A trailer's loading ramp has two side members of 6061-T6 box section, 80 x 40 x 4 with outer corners of 6. This part ends each one at the hinge and joins it to the hinge's tab.

Datum: hinge axis; mm.

- Tab: 10 thick, in the middle of the 80 width, running across the full 40. It meets this part 16 from the axis, which lies 4 off the middle of the 40, toward the ramp's outer face.
- Two fixed lugs straddle the tab, from 6 to 12 each side of its middle, and reach 14 from the axis. Nothing may stand out toward them.
- The side member is cut to suit this part.
- Loads: 1750 N across the ramp at the axis, with a quad near the top; 1000 N along the member from a gas strut.
- Rain must drain when the ramp stands upright, this end down.
- 3,000 a year, two a trailer.

The hinge loads arrive in the middle of an open tube's end, so a plate has to take them out to the walls. I use 10 mm 6061-T6, which welds to the side member's own alloy.

Pulled by 1000 N, the plate bends over 72 mm between the narrow walls: 18 N m over 667 mm³, 27 MPa, low enough for metal softened by welding. The 1750 N acts 26 from the walls' ends, which start above the plate, and gives 45.5 N m; the strut's pull, 4 off the middle, adds 4. The tab runs the full 40, so its ends stand over the two wide walls, which take these 49.5 N m as about 1380 N each.

The outline is the tube's own, 80 x 40 with corners of 6, and the underside is flat, 2 clear of the lugs. Two 10 mm drains lie 23 each side of the middle, beyond the lugs and inside the walls. Outline and drains are laser-cut in one go.

The part in FreeCAD (millimetres):

```python
"""Stile foot. Closes the stile, but for two drains, and carries the hinge tab.

The origin is the plate's middle. The tab joins the -Z face, +Y is toward the ramp's outer face,
and the hinge axis runs along X at y = 4, z = -21.
"""

import FreeCAD as App
import Part
from FreeCAD import Vector

SIDES = (-1, 1)
THICK = 10
STILE_W = 80
STILE_D = 40
STILE_T = 4

plate = Part.makeBox(STILE_W, STILE_D, THICK, Vector(-STILE_W / 2, -STILE_D / 2, -THICK / 2))
upright = [e for e in plate.Edges if abs(e.tangentAt(e.FirstParameter).z) > 0.99]
plate = plate.makeFillet(1.5 * STILE_T, upright)

drains = [Part.makeCylinder(10 / 2, THICK + 2, Vector(s * 23, 0, -THICK / 2 - 1)) for s in SIDES]

result = plate.cut(drains)
Part.show(result)
```
